- Covers drives and motors in a tow tractor's nose.
- Datum: the bulkhead's front face, the centreline and the floor.
- It stands inside a 6 mm steel skirt, on rests 434 mm up. The skirt's top is at 449, but 912 in the first 49 mm. Outside, the skirt is 800 mm wide and reaches 337 mm forward, with 130 mm corners.
- Two brackets, sloping down 23° forward, have M6 threads 38 mm ahead, 903 up and 300 to each side.
- Down the roof, from a line 27 mm ahead and 912 up: a steel visor on three M4 screws at 28 mm (centre and 200 to each side), a lamp's cable at 93 and its M8 stud at 112. The lamp weighs 0.45 kg.
- The electronics shed about 90 W.
- A plastic cup, glued under the roof's hand hold, keeps dropped things off them.
- One fitter lifts it off. Halls of 5 to 40 °C.
- 150 a year, too few for a hardened mould.

A cover nearly 800 mm wide at 150 a year suits vacuum forming: one simple tool and ABS sheet. The hood is open at the back, so two are formed back to back and sawn apart; one alone would need a back wall on its tool, and a sheet of 18 mm. Each has about 0.7 m² of surface over 0.24 m² of plan, so the sheet is drawn down to a third on average: it starts at 12 mm to leave the 4 mm wall. The process wants draft and soft edges, so the walls lean at least 1.5° and the roof's edges are rounded to 30 mm. That also lets the sheet thin less there.

The rim drops 15 mm inside the skirt with a gap of 1.5 mm at the flanks and 1.85 mm in front, so the skirt locates it and two screws are enough.

Four slanted slots in each flank, 90 × 10 mm, open about 70 cm² for the heat, a sixth of it behind the skirt's raised ends. They are routed after forming, like all the holes. The roof has no slot as a hand hold: over a cup no wider inside than the slot and 18 mm deep, fingers would find no edge to hook behind. The fitter lifts the hood, about 7 kg with visor and lamp, by the two ends of the steel visor. Without the slot the cup has nothing to catch, and its designer is asked to leave it out.

ABS grows more than the steel visor: over 200 mm and 30 K, by about 0.5 mm. The visor's M4 screws therefore get 5.5 mm holes.

The hood outgrows the steel skirt and brackets too. Over its width of 785 mm and the same 30 K that is 1.8 mm, or 0.9 mm a side. In a gap of 0.5 mm it would jam, so the flanks have 1.5 mm. At the M6 screws, 300 mm from the middle, it is 0.7 mm, and the usual 6.6 mm holes would give only 0.3 mm. These two holes are therefore 9 mm, which gives 1.5 mm, under 18 mm washers.

The part in build123d (millimetres):

```python
"""Hood. x runs forward from the rear axle, with the bulkhead's front face at x = 833; y runs to the left, z up from the floor."""

import math
from functools import cache
from build123d import *

SIDES = (-1, 1)  # right, left
CLEARANCE = {3: 3.4, 4: 4.5, 5: 5.5, 6: 6.6, 8: 9, 10: 11, 12: 13.5}  # ISO 273, medium


def tan(degrees):
    return math.tan(math.radians(degrees))


def sin(degrees):
    return math.sin(math.radians(degrees))


def cos(degrees):
    return math.cos(math.radians(degrees))


HALF_WIDTH = 400
BAY_TOP = 912
BULKHEAD_X, BULKHEAD_T = 823, 10
NOSE_IN = BULKHEAD_X + BULKHEAD_T
RIM_GAP = 0.1
NOSE_X, NOSE_BREAK_Y, NOSE_ANGLE, NOSE_R, CORNER_R = 1170, 155, 12, 1000, 130
SKIRT_T = 6
SKIRT_Z = 449
HOOD_T, HOOD_Z, HOOD_GAP, HOOD_LEAN, HOOD_DRAFT, HOOD_EDGE = 4, 434, 1.5, 4, 1.5, 30  # in the gap the ABS can outgrow the steel skirt
HOOD_X, ROOF_AT, ROOF_SLOPE = NOSE_IN + 1, (860, 912), 23
LOUVRE_X, LOUVRE_Z, LOUVRE_PITCH, LOUVRE_W, LOUVRE_SLOPE, LOUVRE_COUNT = (872, 947), 768, 31, 10, 20, 4
HOOD_SCREWS = [(14, s * 300) for s in SIDES]
VISOR_SCREWS = [(28, y) for y in (-200, 0, 200)]
SPOT_AT = (112, 0)
SPOT_CABLE_AT = (93, 0)
CUT = Mode.SUBTRACT


def course(points, closed=False):
    """Lines and arcs through corners (u, v) or (u, v, radius)."""
    spots, runs = [Vector(p[0], p[1]) for p in points], []
    for k, spot in enumerate(spots):
        radius = points[k][2] if len(points[k]) > 2 and (closed or 0 < k < len(spots) - 1) else 0
        if not radius:
            runs.append((spot,))
            continue
        back, on = (spots[k - 1] - spot).normalized(), (spots[(k + 1) % len(spots)] - spot).normalized()
        half = math.acos(back.dot(on)) / 2
        reach = radius / math.tan(half)
        runs.append((spot + back * reach, spot + (back + on).normalized() * (radius / math.sin(half) - radius), spot + on * reach))
    edges = []
    for k, run in enumerate(runs):
        if len(run) == 3:
            edges.append(Edge.make_three_point_arc(*run))
        following = runs[(k + 1) % len(runs)][0]
        if (closed or k < len(runs) - 1) and (following - run[-1]).length > 1e-6:
            edges.append(Edge.make_line(run[-1], following))
    return Wire(edges)


def beside(points, gap, closed=False):
    """The same corners, gap to the left of the way they run; the radii follow."""
    spots, moved = [Vector(p[0], p[1]) for p in points], []
    for k, spot in enumerate(spots):
        before = (spot - spots[k - 1]).normalized() if closed or k else None
        after = (spots[(k + 1) % len(spots)] - spot).normalized() if closed or k < len(spots) - 1 else before
        before = after if before is None else before
        to = spot + Vector(-before.Y - after.Y, before.X + after.X) * (gap / (1 + before.dot(after)))
        radius = points[k][2] - math.copysign(1, before.cross(after).Z) * gap if len(points[k]) > 2 else 0
        moved.append((to.X, to.Y, radius) if radius > 0 else (to.X, to.Y))
    return moved


def mirrored(points):
    """The points, then their images across the first axis on the way back."""
    return [*points, *[(p[0], -p[1], *p[2:]) for p in points[::-1]]]


def tapered(low, low_z, high, high_z):
    """A drafted body between two plans."""
    return Solid.make_loft([Pos(0, 0, z) * course(plan, closed=True) for plan, z in ((low, low_z), (high, high_z))], ruled=True)


def rim_of(part, plane):
    """The edges of the face that lies in a plane."""
    return next(f for f in part.faces().filter_by(GeomType.PLANE) if f.normal_at().dot(plane.z_dir) > 0.9999).outer_wire().edges()


NOSE_CORNER_X = NOSE_X - (HALF_WIDTH - NOSE_BREAK_Y) * tan(NOSE_ANGLE)
NOSE_LINE = mirrored([(NOSE_IN, -HALF_WIDTH), (NOSE_CORNER_X, -HALF_WIDTH, CORNER_R), (NOSE_X, -NOSE_BREAK_Y, NOSE_R)])
ROOF = Plane(origin=(ROOF_AT[0], 0, ROOF_AT[1]), x_dir=(cos(ROOF_SLOPE), 0, -sin(ROOF_SLOPE)), z_dir=(sin(ROOF_SLOPE), 0, cos(ROOF_SLOPE)))


def hood_plan(z, inset, rear):
    setback = (z - SKIRT_Z) * (tan(HOOD_LEAN) - tan(HOOD_DRAFT))
    line = beside(NOSE_LINE, SKIRT_T + HOOD_GAP + inset + (z - HOOD_Z) * tan(HOOD_DRAFT))
    return [(rear, line[0][1]), *[(x - setback - 1, y, r) for x, y, r in line[1:-1]], (rear, line[-1][1])]


@cache
def hood_form(inset, below=0, behind=0):
    roof, low, high = ROOF.offset(-inset), HOOD_Z - below, BAY_TOP + 60
    with BuildPart() as form:
        add(tapered(hood_plan(low, inset, HOOD_X - 60), low, hood_plan(high, inset, HOOD_X - 60), high))
        split(bisect_by=roof, keep=Keep.BOTTOM)
        fillet([e for e in rim_of(form.part, roof) if e.center().X > HOOD_X - 59], HOOD_EDGE - inset)
        split(bisect_by=Plane.YZ.offset(HOOD_X - behind), keep=Keep.TOP)
    return form.part


LOUVRE_L = (LOUVRE_X[1] - LOUVRE_X[0]) / cos(LOUVRE_SLOPE)
LOUVRES = [(sum(LOUVRE_X) / 2, LOUVRE_Z + LOUVRE_L / 2 * sin(LOUVRE_SLOPE) - k * LOUVRE_PITCH) for k in range(LOUVRE_COUNT)]
ROOF_HOLES = [(HOOD_SCREWS, CLEARANCE[8]), (VISOR_SCREWS, CLEARANCE[5]), ([SPOT_AT], CLEARANCE[8]), ([SPOT_CABLE_AT], 7)]  # wide round the M6 and M4 screws, for the ABS to grow


def louvre_place(side, x, z):
    """Just outside a flank, its x along the louvre; it lies parallel to the other flank."""
    y = hood_plan(z, 0, HOOD_X)[-1][1] + 1.5
    return Plane(origin=(x, side * y, z), x_dir=(1, 0, 0), z_dir=(0, side * cos(HOOD_DRAFT), -sin(HOOD_DRAFT))).location * Rot(0, 0, side * LOUVRE_SLOPE)


with BuildPart() as hood:
    add(hood_form(0, -RIM_GAP))
    add(hood_form(HOOD_T, 5, 5), mode=CUT)
    with BuildSketch(*[louvre_place(s, x, z) for s in SIDES for x, z in LOUVRES]):
        SlotOverall(LOUVRE_L + LOUVRE_W, LOUVRE_W)
    extrude(amount=-2 * HOOD_T, mode=CUT)
    with BuildSketch(ROOF):
        for places, diameter in ROOF_HOLES:
            with Locations(*places):
                Circle(diameter / 2)
    extrude(amount=-HOOD_T - 1, mode=CUT)

result = hood.part
```
